- Moving half of a hand-worked shear for hard implant rods. It swings 10° clockwise from closed to open.
- Datum: pivot axis, seen from the front, closed; x right, y up.
- Pivot journal Ø19.96. Fixed shear face in front and thrust face behind are 15.06 mm apart.
- Drive pin Ø9.96 at (-162.2, -0.1) presses down with up to 3.8 kN.
- Ten rods on a 26 mm radius, every 32° anticlockwise from 39°: 3, 3.5, 4, 4.5, 4.75, 5, 5.5, 5.8, 6, 6.35 mm. The last takes 22 kN. Rods enter from the front and pass out behind.
- It also bends rods at x = -89.5: it must reach y = -40.5 inside a channel 14 mm wide, between two rollers with 24 mm between them.
- The journal needs oiling without dismantling.
- Steam at 134 °C; 300 a year.

The rod holes are the cutting edges, so the whole arm is 420C, hardened through to 54 HRC. A laser-cut blank is milled and drilled soft, then ground on both faces and in the pivot bore. At 15 mm thick it has 0.06 mm of play between its neighbours.

The hole rims stay square on the shear face. Only the rear mouths get a 0.5 mm chamfer. Bores are 0.1 to 0.15 mm over their rods.

A 41 mm radius head leaves nearly 12 mm outside the largest hole. From there the arm tapers to a 9 mm radius round the drive pin. The pin presses down, so about 16 mm of metal lies below its bore and only 4 mm above.

The bending tongue is 9 mm wide, which leaves 2.5 mm each side in the channel when closed. Its nose has 5 mm radii so that it doesn't dent the rod, and its roots have the same radius. A 4 mm oil hole runs from the rim to the journal, through the gap between the first and last rod holes.

The model, in FreeCAD:

```python
"""Cutting arm. The moving die. Its shear face is z = ARM_T; its holes meet the fixed die's when the handle is up."""

import FreeCAD as App
import Part
from FreeCAD import Vector
from math import acos, atan2, cos, degrees, radians, sin, sqrt

EDGE = 0.5
BASE_T = 15
BLOCK_X, PEDESTAL_X, POST_X = 22.5, -67, -154.5
PAD_T = 5
PAD_POCKET = 3
HEAD_R = 41
PIVOT_H = 72.5
ROD_HOLES = (3.1, 3.6, 4.1, 4.6, 4.9, 5.1, 5.6, 5.9, 6.1, 6.5)  # rods 3, 3.5, 4, 4.5, 4.75, 5, 5.5, 5.8, 6, 6.35
RING_R, RING_START, RING_STEP = 26, 29, 32
PIVOT_D = 20
ARM_T, ARM_BELLY, ROOT_R = 15, 22.5, 5
EYE_R, HEEL_R = 9, 12  # the tip, round the drive pin and below it
OIL_D = 4  # leads instrument oil to the journal
LUG_W, LUG_H = 24, 7.5
TONGUE_W, TONGUE_H, TONGUE_R = 9, 10.5, 5  # bends a rod between the rollers
NOSE_X, NOSE_H, LEAN = -166.5, 71.5, 16
STROKE = 57  # short, so that a rod cracks with the handle low and the hand pressing down over the base
PIN_SPAN, PIN_OFFSET = 26, 6.5
PIN_D = 10
LINK_PIN_H = 28


def polar(radius, angle):
    return Vector(radius * cos(radians(angle)), radius * sin(radians(angle)), 0)


def heading(v):
    return degrees(atan2(v.y, v.x))


def turn(v, angle):
    return polar(v.Length, heading(v) + angle)


UNDERSIDE = PAD_T - PAD_POCKET
DECK = UNDERSIDE + BASE_T
PIVOT = Vector(BLOCK_X, DECK + PIVOT_H, 0)
FOOT = Vector(POST_X, DECK + LINK_PIN_H, 0)
NOSE = Vector(NOSE_X, DECK + NOSE_H, 0)
FORK_PINS = (Vector(0, PIN_OFFSET, 0), Vector(PIN_SPAN, -PIN_OFFSET, 0))
NOSE_PIN, ARM_PIN = (NOSE + turn(pin, LEAN) for pin in FORK_PINS)
EYE, LINK_EYE = ARM_PIN - PIVOT, NOSE_PIN - FOOT
LINK_L = LINK_EYE.Length
_crank = turn(ARM_PIN - NOSE_PIN, STROKE)
_span = FOOT + _crank - PIVOT
_corner = degrees(acos((EYE.Length**2 + _span.Length**2 - LINK_L**2) / (2 * EYE.Length * _span.Length)))
ARM_SWING = (heading(EYE) - heading(_span) + _corner) % 360
LUG_X = PEDESTAL_X - BLOCK_X


def ring(turned=0):
    """Places of the rod holes, from the smallest to the largest."""
    return [polar(RING_R, RING_START + k * RING_STEP + turned) for k in range(len(ROD_HOLES))]


def arm_outline():
    # the taper is stretched round head, eye, heel and belly
    heel = Vector(EYE.x + HEEL_R / 2, HEEL_R - ARM_BELLY, 0)
    # directions in which the straight flanks touch the arcs
    top = (heading(EYE) - degrees(acos((HEAD_R - EYE_R) / EYE.Length))) % 360
    back = heading(EYE - heel) + degrees(acos((HEEL_R - EYE_R) / (EYE - heel).Length))
    start = polar(HEAD_R, top)
    eye_top = EYE + polar(EYE_R, top)
    eye_back = EYE + polar(EYE_R, back)
    heel_back = heel + polar(HEEL_R, back)
    lug_y = -ARM_BELLY - LUG_H
    tongue_y = lug_y - TONGUE_H
    belly = [
        Vector(heel.x, -ARM_BELLY, 0),
        Vector(LUG_X - LUG_W / 2, -ARM_BELLY, 0),
        Vector(LUG_X - LUG_W / 2, lug_y, 0),
        Vector(LUG_X - TONGUE_W / 2, lug_y, 0),
        Vector(LUG_X - TONGUE_W / 2, tongue_y, 0),
        Vector(LUG_X + TONGUE_W / 2, tongue_y, 0),
        Vector(LUG_X + TONGUE_W / 2, lug_y, 0),
        Vector(LUG_X + LUG_W / 2, lug_y, 0),
        Vector(LUG_X + LUG_W / 2, -ARM_BELLY, 0),
        Vector(-sqrt(HEAD_R**2 - ARM_BELLY**2), -ARM_BELLY, 0),
    ]
    return Part.Wire([
        Part.LineSegment(start, eye_top).toShape(),
        Part.Arc(eye_top, EYE + polar(EYE_R, (top + back) / 2), eye_back).toShape(),
        Part.LineSegment(eye_back, heel_back).toShape(),
        Part.Arc(heel_back, heel + polar(HEEL_R, (back + 270) / 2), belly[0]).toShape(),
        *Part.makePolygon(belly).Edges,
        Part.Arc(belly[-1], Vector(HEAD_R, 0, 0), start).toShape(),
    ])


arm = Part.Face(arm_outline()).extrude(Vector(0, 0, ARM_T))

# inner corners along the belly and beside the tongue
roots = []
for edge in arm.Edges:
    mid = edge.CenterOfMass
    upright = abs(mid.z - ARM_T / 2) < 0.01
    on_belly = abs(mid.y + ARM_BELLY) < 1 and LUG_X - LUG_W < mid.x < 0
    by_tongue = abs(mid.y + ARM_BELLY + LUG_H) < 1 and abs(mid.x - LUG_X) < TONGUE_W
    if upright and (on_belly or by_tongue):
        roots.append(edge)
arm = arm.makeFillet(ROOT_R, roots)

# the two long edges at the end of the tongue
tongue_end = [
    edge for edge in arm.Edges
    if abs(edge.CenterOfMass.x - LUG_X) < 1 and edge.CenterOfMass.y < -ARM_BELLY - LUG_H - 1
]
arm = arm.makeFillet(TONGUE_R, tongue_end)

# drilled upwards from z = 0
holes = [
    Part.makeCylinder(PIVOT_D / 2, ARM_T),
    Part.makeCylinder(PIN_D / 2, ARM_T, EYE),
]
for place, d in zip(ring(ARM_SWING), ROD_HOLES):
    sink = d / 2 + EDGE
    holes.append(Part.makeCylinder(d / 2, ARM_T, place))
    holes.append(Part.makeCone(sink, 0, sink, place))

# oil hole, from the journal out through the head
holes.append(Part.makeCylinder(OIL_D / 2, HEAD_R + 1, Vector(0, 0, ARM_T / 2), Vector(1, 0, 0)))

result = arm.cut(holes)
Part.show(result)
```
